A vehicle's drive wheel needs its running surface. The finished wheel is 125 mm across and 60 mm wide, and carries 500 kg at up to 40 m/min on indoor floors that are dusty and sometimes wet. It's also steered on the spot under full load. The steel hub's rim is 109 mm across and 60 wide. You may cut into the rim by up to 2 mm, but not between 14 and 30 mm from the wheel's middle on the motor side, where a bearing and its retaining ring leave little wall, nor between 24 and 30 mm on the other side, where a recess leaves 3.5 mm. Peak drive torque is 190 N m. The surface must run true to the hub's bearing seat. Worn wheels come back with their hubs. Yearly need: 300.

The load is too high for plain rubber: 4,905 N on a 52 mm flat is 94 N per mm of width. I choose a cross-linked polyurethane of 92 Shore A, 8 mm thick.

It is cured directly on the primed hub in a plain ring mould, from a weighed charge, so there is no gate to trim. Turning it afterwards makes it true to the bearing seat, which the mould alone wouldn't guarantee.

At peak torque the tread pushes on the floor with 190 N m / 62.5 mm = 3,040 N. This force passes through the bond near the contact patch, not round the whole rim. Over a patch of roughly 20 by 52 mm it's about 3 N/mm², which a sound bond on primed steel, good for some 10 N/mm², still holds. Steering on the spot adds side forces that try to push the tread off the rim. Three ribs, 5 mm wide and 1.5 mm deep, therefore lock into grooves in the hub. They lie at -18, -6 and 6 mm from the middle, clear of the thin wall over the bearing and of the one over the recess. The outer edges are rounded to 4 mm, so that they don't tear as the wheel scrubs.

CAD program (build123d, mm):

```python
"""Tread. z is the axle: 0 at the wheel's middle, plus toward the motor."""

import math
from build123d import *

WHEEL_D, TREAD_W, TREAD_T, TREAD_EDGE = 125, 60, 8, 4
HUB_R = WHEEL_D / 2 - TREAD_T
TREAD_KEYS, TREAD_KEY_W, TREAD_KEY_DEEP = (-18, -6, 6), 5, 1.5


def broken(corners):
    """A profile's points; a third number on a corner is its chamfer."""
    points = []
    for k, (r, z, *edge) in enumerate(corners):
        if not edge:
            points.append((r, z))
            continue
        for other in (corners[k - 1], corners[(k + 1) % len(corners)]):
            way = math.dist((r, z), other[:2])
            points.append((r + (other[0] - r) * edge[0] / way, z + (other[1] - z) * edge[0] / way))
    return points


def half_section(corners):
    """The sketch that a turned piece is revolved from."""
    with BuildSketch(Plane.XZ) as section:
        with BuildLine():
            Polyline(*broken(corners), close=True)
        make_face()
    return section.sketch


def tube(bore, outside, low, high, edge=0):
    return [(d / 2, z, edge) if edge else (d / 2, z) for d, z in ((bore, low), (outside, low), (outside, high), (bore, high))]


def tread_keys():
    """The sections of the hub's grooves, which the tread fills."""
    return [half_section(tube(2 * (HUB_R - TREAD_KEY_DEEP), 2 * HUB_R, z - TREAD_KEY_W / 2, z + TREAD_KEY_W / 2)) for z in TREAD_KEYS]


with BuildPart() as tread:
    with BuildSketch(Plane.XZ) as section:
        with Locations((HUB_R, 0)):
            Rectangle(TREAD_T, TREAD_W, align=(Align.MIN, Align.CENTER))
        fillet(section.vertices().group_by(Axis.X)[-1], TREAD_EDGE)
    revolve(axis=Axis.Z)
    for section in tread_keys():
        revolve(section, Axis.Z)

result = tread.part
```
